- Guides hoses over a head beside a turning dial, so that they cannot sag onto the open compacts.
- Datum: the beam's top face, midway between its two screw holes for this part; x along the hoses, y across, z up.
- Hoses: at most four, steel-braided, 10 mm across, crossing at y ±6, z 34 and 46. Their ends carry union nuts, at most 21 mm across flats. They are not tied. At each shade change they are pulled out for washing, one at a time.
- Beam: 24 thick, with two 4.5 mm holes at y ±25 for M4 screws from below.
- Load: the hoses' weight, and a tug by hand.
- Foundation may drip on it; it is wiped with water and detergent.
- Quantity: 80 a year.

A closed ring holds loose hoses without ties, and that is all this part has to do. It is milled from 8 mm 6061 plate and anodised.

- **Hole 46 mm, centred at z 46:** the four hoses together measure 2 × (√(6² + 6²) + 5) = 27 mm across. One hose can be drawn out while the rest stay in: its nut measures 21 / cos 30° = 24.25 mm over the corners, the other three hoses bundle to 10 × (1 + 2/√3) = 21.55 mm, and side by side they take 45.8 mm.
- **Both edges of the hole rounded 3 mm:** the steel braid is dragged over them at each shade change. Square edges would fray the braid, and it would scrape metal off them beside open compacts. The rounding leaves 2 mm of straight bore between them.
- **Outline 78 × 80, upper corners rounded 32 mm:** it follows the hole and leaves at least 11 mm of metal round its bore, and 8 mm round its rounded edges.
- **Solid foot, 23 mm high below the hole:** it lifts the hoses clear of the beam.
- **Two M4 threads in the foot, 13 mm deep:** screws from below leave no heads on top. Their drillings end at z 15.1 and the hole's rounded edges reach down to z 20, so they cannot break into it.
- **Thickness 8 mm:** it leaves 2 mm of metal on each side of an M4 thread.

The part in CadQuery (millimetres):

```python
"""Hose eye."""

import cadquery as cq

PITCH = {3: 0.5, 4: 0.7, 5: 0.8, 6: 1, 8: 1.25, 10: 1.5, 12: 1.75, 20: 2.5}
G38 = 16.66
TAP_DRILL = {3: 2.5, 4: 3.3, 5: 4.2, 6: 5, 8: 6.8, 10: 8.5, 12: 10.2, G38: 15.25}


def pair(size):
    return (-size / 2, size / 2)


EYE_W = 78
EYE_H = 80
EYE_T = 8
EYE_D = 46
EYE_RISE = 46
EYE_ROUND = 3  # on both edges of the hole, for the hoses' braid
EYE_SCREWS = pair(50)


def tapped(m, points, depth):
    """Blind threads, drilled three pitches deeper."""
    threads = cq.Workplane("XY").pushPoints(points).circle(m / 2).extrude(depth)
    drills = (
        cq.Workplane("XY")
        .pushPoints(points)
        .circle(TAP_DRILL[m] / 2)
        .extrude(depth + 3 * PITCH[m])
    )
    return threads.union(drills)


eye = cq.Workplane("YZ").center(0, EYE_RISE).circle(EYE_D / 2).extrude(EYE_T, both=True)

result = (
    cq.Workplane("XY")
    .box(EYE_T, EYE_W, EYE_H, centered=(True, True, False))
    .edges("|X and >Z")
    .fillet(32)
    .cut(eye)
    .faces("|X")
    .edges(cq.selectors.RadiusNthSelector(0))  # the hole's, not the corners'
    .fillet(EYE_ROUND)
    .cut(tapped(4, [(0, y) for y in EYE_SCREWS], 13))
)
```
